A rover's tyre is pushed onto its rim from the outer side. This part then keeps it from coming off again; one for each of four wheels, so four a year.
- Datum: wheel axis, z = 0 on the rim's outer end face.
- Rim: 132 outside.
- Tyre: from z = 0 to 3 it has a recess 142.4 across.
- Drive plate: 128 across, lies on this part's outer face and turns the wheel.
- Six 2.9 tapping screws on a 114 circle pass through plate and part into the rim.
- Loads: 14 N m from plate to rim; 220 N sideways from the tyre.
- Sand and stones.

If the rim had a fixed lip at both ends the tyre couldn't go on, so the outer lip is a loose ring, trapped under the drive plate.

It is 142 across. That stands 5 proud of the rim all round to hold the tyre, with 0.2 of play in the recess. At 2.4 thick it lies below the tyre's side face, where stones don't catch it.

The drive plate backs it out to 128, so only the last 7 mm are free to bend under the tyre's push. The torque crosses it in the screws: 14 N m / 57 mm / 6 = 41 N each.

The inside is open to 100, which still leaves 5.4 beside the 3.2 screw holes. A flat ring like this prints in PETG without supports.

The part in build123d (millimetres):

```python
"""Rim ring."""

import math
from functools import cache
from build123d import *

TAPPING_CLEAR = 3.2
RIM_LIP = 142
RIM_CIRCLE = 114
SPOKES = 6
RIM_RING = 2.4


def polar(radius, angle):
    return radius * math.cos(math.radians(angle)), radius * math.sin(math.radians(angle))


def circle_of(diameter, count, start=0):
    return [polar(diameter / 2, start + k * 360 / count) for k in range(count)]


def rods(d, z0, z1, points=((0, 0),), frame=Location(), mode=Mode.ADD):
    """Round bars along the frame's z."""
    with Locations(*[frame * Pos(x, y, (z0 + z1) / 2) for x, y in points]):
        Cylinder(d / 2, abs(z1 - z0), mode=mode)


def holes(d, z0, z1, points=((0, 0),), frame=Location()):
    rods(d, z0, z1, points, frame, Mode.SUBTRACT)


RIM_SCREWS = circle_of(RIM_CIRCLE, SPOKES)


@cache
def make_rim_ring():
    with BuildPart() as ring:
        rods(RIM_LIP, 0, RIM_RING)
        holes(RIM_CIRCLE - 14, 0, RIM_RING)
        holes(TAPPING_CLEAR, 0, RIM_RING, RIM_SCREWS)
    return ring.part


result = make_rim_ring()
```
